Disinfectant is pumped up from a tank into a shallow tray on the tank's cover plate. Design the passage through tray floor and plate.

From the plate's top as datum: the plate is 12 mm thick and has an M16 × 1.5 thread right through; the tray's floor, 2.5 mm thick with a 16.5 mm hole, lies on it; on that comes a sealing washer, 26 mm outside, squeezed to 1.25 mm. A 10 mm plastic pipe comes up from the pump and ends 33 mm above the datum. It must stay on the pump when the plate is lifted off, so it has to slide.

The tray holds 50 mm of liquid. The pump gives 60 L/h, so a small leak back into the tank is harmless, but none may escape between tray and plate. Keep within 40 mm across. It is tightened from above with the pipe in place. One per robot, 200 a year.

One turned piece clamps the tray, seals it and guides the pipe. Its 26 mm flange covers the whole washer. Below it the M16 thread reaches 11.25 mm into the plate and so ends just inside it; a relief under the flange lets it pull down fully.

The 10.1 mm bore lets the pipe slide over a guide 29 mm long. The 0.05 mm gap all round leaks roughly 0.03 L/h, nothing beside the pump's 60, so no inner seal is needed.

Above the flange an 18 mm collar rises to 14 mm and has a slot 2.5 mm wide and 3 mm deep. The pipe stands 15 mm above the collar, so the slot is turned with a forked blade that straddles it.

PVC resists the disinfectant and threads cleanly. At 200 a year it is turned and drilled from rod.

The part in CadQuery (millimetres):

```python
"""Inlet bush."""

import cadquery as cq

PORT_THREAD = 16
PORT_FLANGE = 26
PORT_SLOT = (2.5, 3)
RISER_D = 10


def turned(profile):
    """A body of revolution about z from (radius, z) corners."""
    return cq.Workplane("XZ").polyline(profile).close().revolve(360, (0, 0), (0, 1))


def tray_port(top):
    """Outside of a bush that screws through the tray into the tank plate; z = 0 under its flange."""
    r, flange = PORT_THREAD / 2, PORT_FLANGE / 2
    return [(r - 1.2, -15), (r, -13.8), (r, -3), (r - 1.1, -3), (r - 1.1, 0), (flange, 0), (flange, 6), (r + 1, 6), (r + 1, top - 0.5), (r + 0.5, top)]


INLET_OUTSIDE, INLET_BORE = tray_port(14), RISER_D + 0.1


def bored(outside, bore):
    return turned([(bore / 2, outside[0][1]), *outside, (bore / 2, outside[-1][1])])


outside = INLET_OUTSIDE
bore = INLET_BORE

# for a screwdriver
slot = (
    cq.Workplane("XY", origin=(0, 0, outside[-1][1]))
    .rect(PORT_FLANGE, PORT_SLOT[0])
    .extrude(-PORT_SLOT[1])
)

bush = bored(outside, bore).cut(slot)

result = bush
```
